Each side of a delivery robot rides on a rocker. This part ties the rocker's pivot to the chassis. Datum: a point on top of the chassis plate, y forward, z up.
- The pivot pin lies crosswise at y 35, z 58. It is 11.95 mm in diameter and 46.5 mm long, with an M6 thread in each end, and must not turn or slide.
- On the middle of the pin turns a beam 46 mm wide over its bush flanges. Its underside is at z 46.5; it swings 6° one way and 4° the other.
- The plate is 4 mm steel, can be drilled to suit and is reached from below. It ends at y 30.
- A castor, carried on an arm of the beam and swinging with it, swivels about an axis that is vertical at y 105 when the beam is level. Its 75 x 25 mm wheel trails by 25 mm, with its axle at z 3.5. Keep clear of it.
- The rocker pushes up with 300 N, 900 N in bumps, and 70 N fore and aft in braking.
- 4,000 a year.

The pin lies beyond the plate's edge, so the part has to lean forward over the castor's space. A channel extruded in 6061-T6, 60 mm wide with a 10 mm base, does that with two cuts: sawn 20° aslant, its foot ends at y 27 while its cheeks reach round the pin.

The cheeks are extruded 7.5 mm thick and 45 mm apart, then milled to 46.56 mm over the top 30 mm. That is 0.06 mm more than the pin's length, so two M6 screws through 6.1 mm holes can draw them onto the pin's ends and lock it. The beam keeps 0.5 mm of float.

Four M6 threads in the base take screws from below. At 900 N, with the foot tilting about its rear edge, the front two carry about 600 N each. Two 4 mm dowel holes place the fork, and the pin holes are drilled in the same jig, so the pivot sits true to the plate.

The model, in CadQuery:

```python
"""Pivot fork. An extruded channel, sawn aslant so that it leans over the castor's sweep; two screws draw its milled cheeks onto the ends of the pin."""

import math
import cadquery as cq

PLATE_Z = 30
PLATE_T = 4
FLOOR_Z = PLATE_Z + PLATE_T
PIVOT_Y = 120
PIVOT_Z = 92
CARRIER_W = 44
BUSH_FLANGE = (20, 1)
PIN_FLOAT = 0.5
PIN_L = CARRIER_W + 2 * BUSH_FLANGE[1] + PIN_FLOAT
FORK_Y, FORK_W, FORK_L, FORK_H, FORK_LEAN, FORK_WALLS, FORK_HOLE, FORK_SCREW = 85, 60, 54, 68, 20, (7.5, 10), 6.1, (14, 17)
PIN_SLIP, FORK_SEAT = 0.06, 30  # the cheeks are milled so much wider than the pin is long, and so deep
DOWEL = (4, 12)
DOWEL_Y = FORK_SCREW[1]
DOWEL_PRESS = 0.02


def fork_channel():
    (cheek, base), outside = FORK_WALLS, FORK_W / 2
    inside = outside - cheek
    return (
        cq.Workplane("XZ")
        .polyline([
            (-outside, 0), (outside, 0), (outside, FORK_H), (inside, FORK_H),
            (inside, base), (-inside, base), (-inside, FORK_H), (-outside, FORK_H),
        ])
        .close()
        .extrude(FORK_L + FORK_H, both=True)
        .faces("<Z[1]").edges("|Y").fillet(3)
        .edges("|Y and >Z and (not (<X or >X))").fillet(2)
        .edges("|Y and (<X or >X)").fillet(1)
    )


base, lean = FORK_WALLS[1], math.tan(math.radians(FORK_LEAN))

# what is left between the two slanting saw cuts
sawn = (
    cq.Workplane("YZ")
    .polyline([(end * FORK_L / 2 + lean * z, z) for end, z in ((-1, -FORK_H), (1, -FORK_H), (1, 2 * FORK_H), (-1, 2 * FORK_H))])
    .close()
    .extrude(FORK_W, both=True)
)
seat = (
    cq.Workplane("XY", origin=(0, 0, FORK_H - FORK_SEAT))
    .box(PIN_L + PIN_SLIP, 2 * (FORK_L + FORK_H), FORK_SEAT, centered=(True, True, False))
)
pivot_hole = (
    cq.Workplane("YZ", origin=(0, PIVOT_Y - FORK_Y, PIVOT_Z - FLOOR_Z))
    .circle(FORK_HOLE / 2)
    .extrude(FORK_W, both=True)
)
screw_holes = (
    cq.Workplane("XY")
    .rect(2 * FORK_SCREW[0], 2 * FORK_SCREW[1], forConstruction=True)
    .vertices()
    .circle(6 / 2)
    .extrude(base)
)
dowel_holes = (
    cq.Workplane("XY")
    .pushPoints([(0, -DOWEL_Y), (0, DOWEL_Y)])
    .circle((DOWEL[0] - DOWEL_PRESS) / 2)
    .extrude(base)
)

result = (
    fork_channel()
    .intersect(sawn)
    .cut(seat)
    .cut(pivot_hole)
    .cut(screw_holes)
    .cut(dowel_holes)
)
```
